- Closes a service opening in the side of a crane's hydraulic cabinet, and carries the tray for the radio handset.
- Datum: the opening's middle. The opening is 174 mm wide and 248 mm high.
- Four M4 threads in the cabinet's side, at ±96 mm across and ±125 mm up and down.
- The cabinet's side is 216 mm wide. Its sloping roof comes down to 137 mm above the datum at one edge. A slot for a pipe ends 134 mm below the datum.
- The steel tray is welded to the outside, with a back flange 204 mm wide and 52 mm high. The handset weighs 1.3 kg.
- Rain, and the jolts of driving.
- 60 a year.

A flat panel is enough, since the cabinet's side is flat and the panel comes off only for service. I laser-cut it from 2 mm S235, which the tray can be welded to, and paint it.

It measures 210 x 268 mm. That overlaps the opening by 18 mm at the sides and 10 mm at top and bottom, so most of the rain running down the outside misses the gap. The top edge stays 3 mm under the lowest point of the roof, and the lower edge stops where the pipe's slot ends.

Each screw hole lies 9 mm in from both edges and is 4.5 mm wide for M4. Corners of 6 mm radius spare the fitter's hands. The tray's flange backs the sheet over nearly its whole width, so the handset's weight doesn't bend it.

CAD program (CadQuery, mm):

```python
"""Cabinet side. The origin lies 156 mm below the opening's middle, on the panel's inner face; Y points up and Z outward."""

import cadquery as cq

SIDES = (-1, 1)  # left and right, or lower and upper
CLEAR = {3: 3.4, 4: 4.5, 5: 5.5, 6: 6.6, 8: 9, 10: 11, 12: 13.5, 16: 17.5, 20: 22}
CABINET_T = 2
HATCH = (210, 268)
HATCH_Z = 156
HATCH_SCREWS = [(x * (HATCH[0] / 2 - 9), HATCH_Z + z * (HATCH[1] / 2 - 9)) for x in SIDES for z in SIDES]


hatch = (
    cq.Workplane("XY")
    .center(0, HATCH_Z)
    .rect(*HATCH)
    .extrude(CABINET_T)
    .edges("|Z")
    .fillet(6)
)
screw_holes = cq.Workplane("XY").pushPoints(HATCH_SCREWS).circle(CLEAR[4] / 2).extrude(CABINET_T)
hatch = hatch.cut(screw_holes)

result = hatch
```
